- Job: turns the shaft that raises a mower's deck. A pair works side by side with the actuator's rod between them; 300 a year.
- Datum: the shaft's axis. The shaft is 25 mm in diameter, and the lever is fixed to it.
- The actuator's 6 mm pin acts 93 mm from the datum and pushes in one direction only, to lift.
- Wherever the actuator stands, the ground must be able to push the deck up without moving it. The shaft then turns up to 66.2 degrees ahead of the pin.
- The deck's weight brings the lever back onto the pin.
- Load: 1,500 N at most, shared by the pair.
- Outdoors, dust and clippings.

The pin has to drive one way and be left behind the other way. A curved slot does that with no extra moving piece: 6.3 mm wide, on a 93 mm radius about the shaft. It spans 68 degrees, so the deck's 66.2 degrees are used up before the pin meets the far end.

The outline follows from that. A band 24 mm wide surrounds the slot, leaving 8.9 mm of metal on each side. Two tapered arms join its ends to a boss of 22 mm radius with a 25.2 mm bore for welding to the shaft. The sector between them stays open.

It is laser-cut from 3.42 mm S235. Each lever takes 750 N. At the edge of the boss that is 750 × 71 = 53 N m on an arm 38 mm wide, about 64 MPa, even if the second arm carries nothing.

CAD program (build123d, mm):

```python
"""Actuator lever."""

import math
from build123d import *

CHANNEL_T = 3.42
LEVER = 93
SHAFT_HOLE = 25.2
BOSS_R = 22
LEVER_RIM = 12
FLOAT_SLOT = 68
FLOAT_SLOT_W = 6.3


def polar(radius, degrees, about=(0, 0)):
    return about[0] + radius * math.cos(math.radians(degrees)), about[1] + radius * math.sin(math.radians(degrees))


def wrap(circles, out=0):
    """The line round circles (x, y, radius), given anticlockwise, as a belt lies; out beyond them."""
    normals = [math.degrees(math.atan2(b[1] - a[1], b[0] - a[0]) - math.acos((a[2] - b[2]) / math.dist(a[:2], b[:2]))) for a, b in zip(circles, [*circles[1:], circles[0]])]
    on = lambda k, angle: polar(circles[k % len(circles)][2] + out, angle, circles[k % len(circles)])
    edges = []
    for k, leaving in enumerate(normals):
        meeting = normals[k - 1]
        edges += [Edge.make_three_point_arc(on(k, meeting), on(k, meeting + (leaving - meeting) % 360 / 2), on(k, leaving)), Edge.make_line(on(k, leaving), on(k + 1, leaving))]
    return Wire(edges)


with BuildPart() as lever:
    with BuildLine() as path:
        CenterArc((0, 0), LEVER, 90, -FLOAT_SLOT)
    with BuildSketch():
        SlotArc(path.wire(), 2 * LEVER_RIM)
        for angle in (90, 90 - FLOAT_SLOT):
            add(Face(wrap([(0, 0, BOSS_R), (*polar(LEVER, angle), LEVER_RIM - 2)])))
        SlotArc(path.wire(), FLOAT_SLOT_W, mode=Mode.SUBTRACT)
        Circle(SHAFT_HOLE / 2, mode=Mode.SUBTRACT)
    extrude(amount=CHANNEL_T)

result = lever.part
```
